On a winch drum 62 mm in diameter this piece closes one end of the rope's space and anchors the rope. It is welded on a 39.8 mm hub. The 6 mm rope lies in two layers, up to 86 mm across, and its plain end must pass through to the outside and be clamped there with two M6 screws, whose 10 mm heads lie on the rope's side. Three turns always stay on the drum, so the end pulls about 1.4 kN. Outside, the frame's side is 14 mm away and the rope and clamp need 12 mm of that; the frame's back is 94 mm from the drum's axis. It works in rain and salt. The maker needs 2,000 a year.

The clamp sets the diameter. Its screw heads must stay clear of the coil, which reaches a radius of 43 mm, so the two 6.6 mm holes sit 20 mm apart with the outer one at a radius of 62 mm. A disc of 150 mm holds both, stands 32 mm above the full coil and stays 19 mm off the frame's back.

The rope leaves through a slot 7 mm wide and 32 mm long, with its centreline 34 mm from the axis, where the first layer lies. The length lets the rope pass through at a slant instead of a sharp bend.

The side load is small, so 4 mm of S235 is enough. It is laser-cut with a 40 mm bore that slips on the hub, and tumbled to take the burrs off the edges that touch the rope. The weld goes on the outer side, away from the coil, and the drum is zinc-plated afterwards.

The model, in CadQuery:

```python
"""Drum cheek."""

import cadquery as cq

ROPE_D = 6
DRUM_D = 62
DRUM_HUB = 40
CHEEK_D = 150
CHEEK_T = 4
TAIL_X = (DRUM_D + ROPE_D) / 2
TAIL_SLOT = (-4, 28)
CLAMP_Y = 44
CLAMP_PITCH = 20
CLAMP_SCREWS = [(TAIL_X + side * CLAMP_PITCH / 2, CLAMP_Y) for side in (-1, 1)]

result = (
    cq.Workplane("XY")
    .circle(CHEEK_D / 2)
    .circle(DRUM_HUB / 2)
    .pushPoints(CLAMP_SCREWS)
    .circle(6.6 / 2)
    .pushPoints([(TAIL_X, sum(TAIL_SLOT) / 2)])
    .slot2D(TAIL_SLOT[1] - TAIL_SLOT[0], ROPE_D + 1, 90)
    .extrude(CHEEK_T)
)
```
